Design the seal for a vacuum flange joint that is opened often; 30,000 are needed a year. It sits round a steel ring and is pressed between two flat flange faces.

Interfaces, from the steel ring's axis and mid-plane:
- Seat: a hollow of 2.65 mm radius, 42 mm in diameter at its root, with rims 43.3 mm in diameter on both sides.
- Flange faces: they stop at ±1.95 mm, set by steel 3.9 ±0.05 mm thick. Their rims are 55 mm across, and the fitted seal must lie inside that before clamping.

Requirements:
- Grip the seat at every tolerance, and go on and off by hand.
- Keep at least 20% squeeze at every tolerance.
- Hold 1e-7 mbar against the atmosphere, and 1.2 bar absolute inside during backfill.
- Resist pump oil vapour, and bakes at 150 °C.
- Be easy to tell from black nitrile seals.

A 150 °C bake with oil vapour points to FKM; nitrile soon hardens there. I use a 75 Shore A grade in green, which nobody will take for black nitrile.

The section is a plain round cord of 5.33 mm. On the seat it thins to about 5.3 mm, matching the hollow, and is squeezed 26% when the flanges stop. Over the tolerances that stays above 20%. A 5 mm cord at its lower limit of 4.87 mm would get less than 19%.

The free bore is 41.4 mm, so the ring stretches 1.4% in place and 4.6% while passing the rim. Moulding holds the bore to ±0.4 mm, and even at 41.8 mm it grips the 42 mm root. Fitted, it measures 52.6 mm across.

Compression moulding makes it in one endless piece, with no glued joint to leak. The mould parts at mid-height, which keeps the flash line off the top and bottom, where it seals.

CAD program (OpenSCAD, mm):

```openscad
// O-ring.

$fn = 192;

free_bore = 41.4;  // stretched 1.4% on the seat, which also takes an AS568-326 (40.64 x 5.33) as a spare
free_cord = 5.33;

module o_ring() {
    rotate_extrude()
        translate([(free_bore + free_cord) / 2, 0])
            circle(d = free_cord, $fn = 96);
}

o_ring();
```
